When the owner lets go of a clockwork toy's key, the spring must not unwind through it. This part turns with the winding shaft and locks against the toy's floor plate.

Datum: shaft axis and the plate's underside.
- Shaft: 2.1 mm square, with a shoulder 0.5 mm below the plate. The key closes up from below.
- Plate: 0.3 mm thick, with eight windows 45° apart, from radius 6.1 to 8.9 mm and 2.6 mm long round the circle.
- Free to turn anticlockwise seen from above, locked clockwise.
- Holds 80 N mm.
- Ribs under the plate begin at radius 13.3 mm.
- Winding must stay easy for two fingers.
- One per toy, 100,000 a year.

The part has to flex at every window and still hold in compression, so it is tempered spring strip, 0.25 mm thick, cut and formed in a progressive die and blackened.

Two opposed tongues share the load: 80/(2 × 7.5) = 5.3 N each. They are 2 mm wide, which leaves 0.4 mm on each side in a window, and they point clockwise, so locking pushes them end-on. Each is 6.5 mm long and rises at 7°, which brings its tip into the thickness of the plate.

The tongues are formed 2° steeper than they sit, so between windows a tip is pressed down by about 0.53 mm. That takes about 3.1 N and bends the root to some 970 MPa, beyond mild steel but not beyond this strip.

The tongues spring from 3 mm arms that curve round from an 8 mm hub. The arms' rounded corners stay within 12.9 mm of the axis. The square hole is 2.2 mm.

The model, in CadQuery:

```python
"""Pawl, as it sits in the toy: z runs up the shaft's axis, and the floor plate's underside is at z = 13.2 (BELLY_Z)."""

from math import cos, radians, sin
import cadquery as cq

BELLY_Z = 13.2  # underside
RATCHET_R = 7.5
ARBOR_SQUARE = 2.1
PAWL_T, PAWL_GAP, PAWL_HUB_D, PAWL_ARM_W = 0.25, 0.5, 8.0, 3.0
TONGUE_W, TONGUE_L, TONGUE_RISE, TONGUE_R = 2.0, 6.5, 7, 2.0
PAWL_Z = BELLY_Z - PAWL_GAP - PAWL_T
SQUARE_PLAY = 0.1

rise = radians(TONGUE_RISE)
root, outer = -TONGUE_L * cos(rise) - TONGUE_R * sin(rise), RATCHET_R + TONGUE_W / 2


def pawl_flat():
    """The pawl as far as it stays flat: a hub and two arms, each with the root of a tongue."""
    arm = [(root, outer, 0), (root - 1 - PAWL_ARM_W, outer, 2), (root - 1 - PAWL_ARM_W, -PAWL_HUB_D / 2, 4)]
    back = [(root - 1, PAWL_HUB_D / 2, 0.8), (root - 1, outer - TONGUE_W, 0.5), (root, outer - TONGUE_W, 0)]
    corners = [(x * s, y * s, r) for s in (1, -1) for x, y, r in (*back, *arm)]
    flat = (
        cq.Workplane("XY", origin=(0, 0, PAWL_Z))
        .rect(ARBOR_SQUARE + SQUARE_PLAY, ARBOR_SQUARE + SQUARE_PLAY)
        .polyline([(x, y) for x, y, r in corners])
        .close()
        .extrude(PAWL_T)
    )
    for x, y, radius in corners:
        if radius:
            corner = cq.selectors.NearestToPointSelector((x, y, PAWL_Z + PAWL_T / 2))
            flat = flat.edges("|Z").edges(corner).fillet(radius)
    return flat


def bend(radius, angle):
    """A point (x, z) on the tongue's bend."""
    return root + radius * sin(angle), PAWL_Z + PAWL_T / 2 + TONGUE_R - radius * cos(angle)


under, over = TONGUE_R + PAWL_T / 2, TONGUE_R - PAWL_T / 2
tongue = (
    cq.Workplane("XZ", origin=(0, outer, 0))
    .moveTo(*bend(under, 0))
    .threePointArc(bend(under, rise / 2), bend(under, rise))
    .line(TONGUE_L * cos(rise), TONGUE_L * sin(rise))
    .line(-PAWL_T * sin(rise), PAWL_T * cos(rise))
    .lineTo(*bend(over, rise))
    .threePointArc(bend(over, rise / 2), bend(over, 0))
    .close()
    .extrude(TONGUE_W)
)

result = pawl_flat().union(tongue).union(tongue.rotate((0, 0, 0), (0, 0, 1), 180))
```
